We need the plate that closes the back of a robot joint drive. The host may hang the drive from it: 10.34 N m, 800 N radially, 200 N axially. Heights z are from the output face, angles from +x.

- Drum: 74.4 mm bore, ledge z 21, rim z 22.4, eight M2.5 on 71 mm from 22.5°, 1.5 mm dowel 35.7 mm out at 0°. Below the ledge the bore is 66.8 mm, with 6.5 mm wide bays on a 33.5 mm radius, their end centres 14° either side of 45°, 90° and so on to 315°.
- Rotor bearing: 12 x 3.5 mm, z 22.4-25.9; shaft sensed from above.
- Rotor below: z 22 within 41.2 mm, sloping to z 19.7 at 45.8 mm, level to 61.4 mm, then z 18.7 out to 66.2 mm.
- Host: z 25, six M3 on 67.5 mm from 30°.
- Cover: 54 mm bore, four M2 on 52 mm from 45°.
- Board: underside z 28.3, four M2 at x ±13, y ±16; six hot chips along x 13, down to z 27.3.
- Five leads enter at 180° and rise near x -22 with an 11.5 x 5 mm plug. A plastic guide keeps them off the rotor: 11.6 mm wide from x -35.6 inward with its top at z 23.65, then 14.7 x 5.7 mm with round ends, centred on x -22.2, where they rise, up to z 25.

Dry rooms, 1,500 a year.

The plate centres the rotor's bearing on the drum, so spigot and bearing seat are turned in one chucking. The rest is turned and milled from the same 6061-T6 slug, then anodised.

The spigot is 74.36 mm, with 0.04 mm of play. The plate bears on the ledge alone and stays 0.1 mm off the drum's rim, so only one face sets its height. The screw holes are notched out through the spigot's edge; otherwise a thin skin would stand in the fit. The dowel gets a radial notch, which clocks the plate without fighting the spigot.

A recess leaves a 1.3 mm floor, for lightness and for the leads, which rise through a 15 x 6 mm slot. Bosses down to z 19.2 close the host's M3 holes, 0.5 mm above the rotor's rim and 0.65 mm outside its step at z 19.7. They stand in the drum's bays, with 0.2 mm to the wall at the tightest. Under the hot chips a rib rises to z 26.5, leaving 0.8 mm for a thermal pad. A 53.9 mm collar centres the cover.

The part in FreeCAD (millimetres):

```python
"""Rear plate."""

import math
import FreeCAD as App
import Part
from FreeCAD import Vector

LEAD_IN = 0.3
CLEARANCE_HOLE = {2: 2.2, 2.5: 2.7}
CASE_D = 76
CASE_CHAMFER = 1
Z_SEAM = 22.5
Z_REAR = 25
SPOKES = 6
SPOKE_ANGLE = 30
MOUNT_THREAD, MOUNT_DEPTH = 4.5, 5.3  # the host's M3 holes are blind
Z_LEDGE = 21
ROOM_D = 66.8  # the drum's bore below the ledge
SPIGOT_D = 74.4
BAY_W = 6.5
DEEP_BAY_ANGLE = 50
LEAD_ANGLE = 180
DOWEL_R = (CASE_D + ROOM_D) / 4  # in the middle of the wall
RIM_SCREWS = 8
RIM_PCD = 71
RIM_ANGLE = 22.5
RIM_SEAT_D, RIM_SEAT_NECK, RIM_SEAT_FLARE, SEAT_DEPTH = 5.4, 5, 1.2, 2
REAR_PCD, MOUNT_MOUTH_D = 67.5, 3.4  # six M3 for the fixed link
FOOT_D, Z_FOOT = 4.8, 19.2  # bosses that close these holes above the rotor
COLLAR_D, COLLAR_H = 53.9, 2
COLLAR_BORE, COLLAR_GAP = 52, 11.5
SPIGOT_PLAY, DOWEL_NOTCH_W = 0.04, 1.6  # the spigot centres the plate; the dowel, in a radial notch, only clocks it
RECESS_D, Z_RECESS, RECESS_CORNER, LEAD_WAY_W, LEAD_WAY_R = 62.4, 23.7, 3.2, 15, 36.4
PLATE_BAY_R, PLATE_BAY_ARC = 33.1, 14
LEAD_SLOT_X, LEAD_SLOT_W, SLOT_CHAMFER = -22.2, 6, 0.5  # passes the phase plug
CENTRE_BOSS_D, Z_LAND, BOARD_BOSS_D = 15, 26.5, 4.4
COVER_PCD = 52
COVER_ANGLE = 45
COLUMN_D = 5.8
Z_BOARD = 28.3
BOARD_SCREW_GRID = (26, 32)
FET_X = BOARD_SCREW_GRID[0] / 2
SMALL_W = 3.5
SMALL_SEAT_D = 11.99
OUTER_SHOULDER_D = 10.8
Z_REAR_BEARING = 22.4


def polar(r, angle):
    return r * math.cos(math.radians(angle)), r * math.sin(math.radians(angle))


def bolt_circle(d, count, start=0):
    return [polar(d / 2, start + k * 360 / count) for k in range(count)]


RIM_HOLES = bolt_circle(RIM_PCD, RIM_SCREWS, RIM_ANGLE)
REAR_HOLES = bolt_circle(REAR_PCD, SPOKES, SPOKE_ANGLE)
COVER_HOLES = bolt_circle(COVER_PCD, 4, COVER_ANGLE)
DEEP_BAY_ANGLES = [half + side * DEEP_BAY_ANGLE for half in (0, 180) for side in (-1, 1)]
BOARD_HOLES = [(sx * BOARD_SCREW_GRID[0] / 2, sy * BOARD_SCREW_GRID[1] / 2) for sx, sy in ((1, 1), (-1, 1), (-1, -1), (1, -1))]


def half_section(*points):
    """A turned profile, from (radius, z) corners."""
    corners = [Vector(x, 0, z) for x, z in points]
    return Part.Face(Part.makePolygon(corners + corners[:1]))


def prism(curves, z, height):
    """Extrudes a closed outline, drawn in XY, up from z."""
    face = Part.Face(Part.Wire([curve.toShape() for curve in curves]))
    return face.translated(Vector(0, 0, z)).extrude(Vector(0, 0, height))


def cylinder(d, z, height, x=0, y=0):
    return Part.makeCylinder(d / 2, height, Vector(x, y, z))


def outward_box(x, length, width, z, height):
    """A box that runs from x out along +x."""
    return Part.makeBox(length, width, height, Vector(x, -width / 2, z))


def outward_bar(x, length, width, z, height):
    """A bar that runs out along +x from a round end about x."""
    h = width / 2
    a, b = Vector(x + length, -h, 0), Vector(x + length, h, 0)
    c, d = Vector(x, h, 0), Vector(x, -h, 0)
    return prism([Part.LineSegment(a, b), Part.LineSegment(b, c),
                  Part.Arc(c, Vector(x - h, 0, 0), d), Part.LineSegment(d, a)], z, height)


def cross_slot(x, centres, width, z, height):
    """A slot along Y, centred on x."""
    h, y = width / 2, centres / 2
    a, b = Vector(x + h, -y, 0), Vector(x + h, y, 0)
    c, d = Vector(x - h, y, 0), Vector(x - h, -y, 0)
    return prism([Part.LineSegment(a, b), Part.Arc(b, Vector(x, y + h, 0), c),
                  Part.LineSegment(c, d), Part.Arc(d, Vector(x, -y - h, 0), a)], z, height)


def around(shape, count, start):
    """Copies of a shape, turned about Z."""
    return [shape.rotated(Vector(0, 0, 0), Vector(0, 0, 1), start + k * 360 / count) for k in range(count)]


def corners_on(solid, d):
    """The upright edges on a diameter, without the seam on +x."""
    centres = [(edge, edge.CenterOfMass) for edge in solid.Edges]
    return [edge for edge, c in centres if abs(math.hypot(c.x, c.y) - d / 2) < 1e-4 and abs(c.y) > 1e-4]


def open_seat(edge_d, pcd, d, neck, flare, z, height):
    """A screw head's seat on +x, open to the edge through a flared mouth."""
    mouth_d = edge_d + 0.3
    seat = outward_box(0, edge_d / 2 + 5, 3 * d, z, height).cut(cylinder(mouth_d, z, height))
    seat = seat.multiFuse([cylinder(d, z, height, pcd / 2), outward_box(pcd / 2, d, neck, z, height)]).removeSplitter()
    return seat.makeFillet(flare, [edge for edge in corners_on(seat, mouth_d) if abs(edge.CenterOfMass.y) < d])


def rim_seat():
    return open_seat(CASE_D, RIM_PCD, RIM_SEAT_D, RIM_SEAT_NECK, RIM_SEAT_FLARE, Z_REAR - SEAT_DEPTH, SEAT_DEPTH)


def room_with_bosses(d, pcd, count, start, boss_d, corner, z, height):
    """A round pocket into which screw bosses reach from the wall."""
    boss = outward_bar(pcd / 2, d / 2, boss_d, z, height)
    room = cylinder(d, z, height).cut(around(boss, count, start)).removeSplitter()
    return room.makeFillet(corner, corners_on(room, d))


def bay(start, arc, r, width, z, height):
    def at(radius, angle):
        return Vector(*polar(radius, angle), 0)

    end, middle = start + arc, start + arc / 2
    inner, outer = r - width / 2, r + width / 2
    start_tip = at(r, start) + at(width / 2, start - 90)
    end_tip = at(r, end) + at(width / 2, end + 90)
    return prism([Part.Arc(at(outer, start), at(outer, middle), at(outer, end)),
                  Part.Arc(at(outer, end), end_tip, at(inner, end)),
                  Part.Arc(at(inner, end), at(inner, middle), at(inner, start)),
                  Part.Arc(at(inner, start), start_tip, at(outer, start))], z, height)


def plate_recess():
    depth = Z_RECESS - Z_LEDGE
    way = cylinder(2 * LEAD_WAY_R, Z_LEDGE, depth).common(outward_box(0, CASE_D, LEAD_WAY_W, Z_LEDGE, depth)).removeSplitter()
    way = way.makeFillet(RECESS_CORNER, corners_on(way, 2 * LEAD_WAY_R))
    way = way.rotated(Vector(0, 0, 0), Vector(0, 0, 1), LEAD_ANGLE)
    recess = room_with_bosses(RECESS_D, COVER_PCD, 4, COVER_ANGLE, BOARD_BOSS_D, RECESS_CORNER, Z_LEDGE, depth)
    bays = [bay(angle - PLATE_BAY_ARC / 2, PLATE_BAY_ARC, PLATE_BAY_R, BAY_W, Z_LEDGE, depth) for angle in DEEP_BAY_ANGLES]
    recess = recess.multiFuse([way] + bays)
    return recess.cut(cylinder(CENTRE_BOSS_D, Z_LEDGE, depth)).removeSplitter()


def spigot_notch(r, width):
    """On +x: a notch in the rear plate's spigot, from a round end about r out through the edge."""
    return outward_bar(r, CASE_D / 2 - r + width, width, Z_LEDGE, Z_SEAM - Z_LEDGE)


def rim_notch():
    """Opens a rim screw's hole to the spigot's edge, so that no thin skin stands in the fit."""
    return spigot_notch(RIM_PCD / 2, CLEARANCE_HOLE[2.5])


def dowel_notch():
    """Runs on past the dowel, which bears on its flanks only."""
    return spigot_notch(DOWEL_R - LEAD_IN, DOWEL_NOTCH_W)


def lead_slot():
    return cross_slot(LEAD_SLOT_X, LEAD_WAY_W - LEAD_SLOT_W, LEAD_SLOT_W, Z_RECESS, Z_REAR - Z_RECESS)


def cooling_land():
    """The rib between two board bosses that takes the MOSFETs' heat."""
    return cross_slot(FET_X, BOARD_SCREW_GRID[1], BOARD_BOSS_D, Z_REAR, Z_LAND - Z_REAR)


def mounting_hole():
    """A blind M3 whose flat-bottomed core hole runs on past the thread."""
    mouth, thread, core = MOUNT_MOUTH_D / 2, 3 / 2, 2.5 / 2
    return half_section(
        (0, Z_REAR - MOUNT_DEPTH), (core, Z_REAR - MOUNT_DEPTH), (core, Z_REAR - MOUNT_THREAD),
        (thread, Z_REAR - MOUNT_THREAD), (thread, Z_REAR - (mouth - thread)), (mouth, Z_REAR),
        (0, Z_REAR)).revolve(Vector(0, 0, 0), Vector(0, 0, 1), 360)


r, spigot, collar, seat = CASE_D / 2, (SPIGOT_D - SPIGOT_PLAY) / 2, COLLAR_D / 2, SMALL_SEAT_D / 2
z_collar, z_lip = Z_REAR + COLLAR_H, Z_REAR_BEARING + SMALL_W
plate = half_section(
    (seat + LEAD_IN, Z_REAR_BEARING), (CENTRE_BOSS_D / 2, Z_REAR_BEARING), (CENTRE_BOSS_D / 2, Z_LEDGE),
    (spigot - LEAD_IN, Z_LEDGE), (spigot, Z_LEDGE + LEAD_IN), (spigot, Z_SEAM), (r, Z_SEAM), (r, Z_REAR - CASE_CHAMFER),
    (r - CASE_CHAMFER, Z_REAR), (collar, Z_REAR), (collar, z_collar - LEAD_IN), (collar - LEAD_IN, z_collar),
    (COLLAR_BORE / 2, z_collar), (COLLAR_BORE / 2, Z_REAR), (CENTRE_BOSS_D / 2, Z_REAR), (CENTRE_BOSS_D / 2, Z_LAND),
    (OUTER_SHOULDER_D / 2, Z_LAND), (OUTER_SHOULDER_D / 2, z_lip), (seat, z_lip),
    (seat, Z_REAR_BEARING + LEAD_IN)).revolve(Vector(0, 0, 0), Vector(0, 0, 1), 360)
plate = plate.cut(plate_recess()).removeSplitter()

gap = outward_box(collar - COLUMN_D / 2, COLUMN_D, COLLAR_GAP, Z_REAR, COLLAR_H)
plate = plate.cut(around(gap, 4, COVER_ANGLE)).removeSplitter()

board_bosses = [cylinder(BOARD_BOSS_D, Z_REAR, Z_BOARD - Z_REAR, x, y) for x, y in BOARD_HOLES]
plate = plate.fuse(cooling_land()).removeSplitter()
plate = plate.multiFuse(board_bosses).removeSplitter()

plate = plate.cut(lead_slot()).removeSplitter()
slot_centre = Vector(LEAD_SLOT_X, 0, Z_RECESS)
plate = plate.makeChamfer(SLOT_CHAMFER, [
    edge for edge in plate.Edges
    if abs(edge.CenterOfMass.z - Z_RECESS) < 1e-4 and (edge.CenterOfMass - slot_centre).Length < LEAD_WAY_W / 2])

plate = plate.cut(around(rim_seat(), RIM_SCREWS, RIM_ANGLE)).removeSplitter()

feet = [cylinder(FOOT_D, Z_FOOT, Z_LEDGE - Z_FOOT, x, y) for x, y in REAR_HOLES]
plate = plate.multiFuse(feet).removeSplitter()
plate = plate.cut([mounting_hole().translated(Vector(x, y, 0)) for x, y in REAR_HOLES]).removeSplitter()
for holes, d in ((RIM_HOLES, CLEARANCE_HOLE[2.5]), (COVER_HOLES + BOARD_HOLES, 2)):
    plate = plate.cut([cylinder(d, Z_FOOT, Z_BOARD - Z_FOOT, x, y) for x, y in holes]).removeSplitter()

plate = plate.cut(around(rim_notch(), RIM_SCREWS, RIM_ANGLE)).removeSplitter()
plate = plate.cut(dowel_notch()).removeSplitter()
mouth = [edge for edge in plate.Edges if abs(edge.CenterOfMass.z - Z_LEDGE) < 1e-4]
plate = plate.makeChamfer(LEAD_IN, [
    edge for edge in mouth if (edge.CenterOfMass - Vector(DOWEL_R, 0, Z_LEDGE)).Length < DOWEL_NOTCH_W])

result = plate
Part.show(result)
```
